We need the side plates of the castor forks, two to a fork and two forks to a cart, so 240 a year.

Work from the wheel's axle. The axle is 50 mm in diameter. The swivel axis is upright, 120 mm ahead of it. The fork's crown is a 240 mm disc centred on that axis, with its underside 155 mm above the axle. The inner faces of the plates stand 78 mm either side of the wheel's middle.

The worst wheel load is 3,300 kg, shared by the two plates. When the cart starts to spin on the spot, about 2.7 kN of side force comes in as well, at the floor, 150 mm below the axle. Both axle holes must line up once the fork is welded. It runs close to a wet floor.

The load reaches the crown 120 mm to one side, so the plate leans from the axle to a wide top edge. It is 19 mm S355, laser-cut, with its axle hole bored.

The top edge is 130 mm long and centred on the swivel. At the plate's outer face the crown is 141 mm across, so the weld still has a ledge at each end. The side force at the floor tips 2.3 kN more onto one plate, and 18.5 kN at 120 mm bends this section to 41 MPa. Half the side force itself, at the axle, 155 mm below, adds about 27.

The foot is a 50 mm radius round the axle, leaving 25 mm of metal outside the hole. Straight tangents join it to the top.

The hole is 50.3 mm. That play lets a mandrel through both plates line them up for welding, although each is bored singly. Two 9 mm holes hold the plate on the mill and in the jig.

The model, in build123d:

```python
"""Fork cheek."""

import math
from build123d import *

T20 = 19.05
JIG_PLAY = 0.3  # on a pin through two cheeks that are bored singly and welded on a mandrel
WHEEL_D = 300
AXLE_Z = WHEEL_D / 2
TRAIL = 120
AXLE_D = 50
CROWN_Z = 305
FORK_TOP = 130
FORK_R = 50
JIG_D = 9  # holes that hold a plate on the mill and in the welding jig
FORK_JIG = [(10, 255), (70, 255)]
Z = Vector(0, 0, 1)
CUT = Mode.SUBTRACT


def rod(d, z0, z1, points=((0, 0),), mode=Mode.ADD):
    with Locations(*[(x, y, (z0 + z1) / 2) for x, y in points]):
        Cylinder(d / 2, abs(z1 - z0), mode=mode)


def bore(d, z0, z1, points=((0, 0),)):
    rod(d, z0, z1, points, CUT)


def rims(part, *where):
    """The circular edges about z at each (diameter, height)."""
    return [e for e in part.edges().filter_by(GeomType.CIRCLE) if any(abs(2 * e.radius - d) < 0.005 and (e.arc_center - Z * z).length < 0.005 for d, z in where)]


def cheek_outline(r, x0, x1, top):
    """A round of radius r about the axle, and tangents from it up to the ends of the top edge."""
    def tangent(x, s):
        a = math.atan2(top, x) - s * math.acos(r / math.hypot(x, top))
        return r * math.cos(a), r * math.sin(a)
    with BuildSketch() as outline:
        with BuildLine():
            Polyline(tangent(x1, 1), (x1, top), (x0, top), tangent(x0, -1))
            ThreePointArc(tangent(x0, -1), (0, -r), tangent(x1, 1))
        make_face()
    return outline.sketch


with BuildPart() as cheek:
    extrude(cheek_outline(FORK_R, -TRAIL - FORK_TOP / 2, FORK_TOP / 2 - TRAIL, CROWN_Z - AXLE_Z), T20)
    bore(AXLE_D + JIG_PLAY, 0, T20)
    bore(JIG_D, 0, T20, [(y - TRAIL, z - AXLE_Z) for y, z in FORK_JIG])
    chamfer(rims(cheek, (AXLE_D + JIG_PLAY, T20)), 1)

result = cheek.part
```
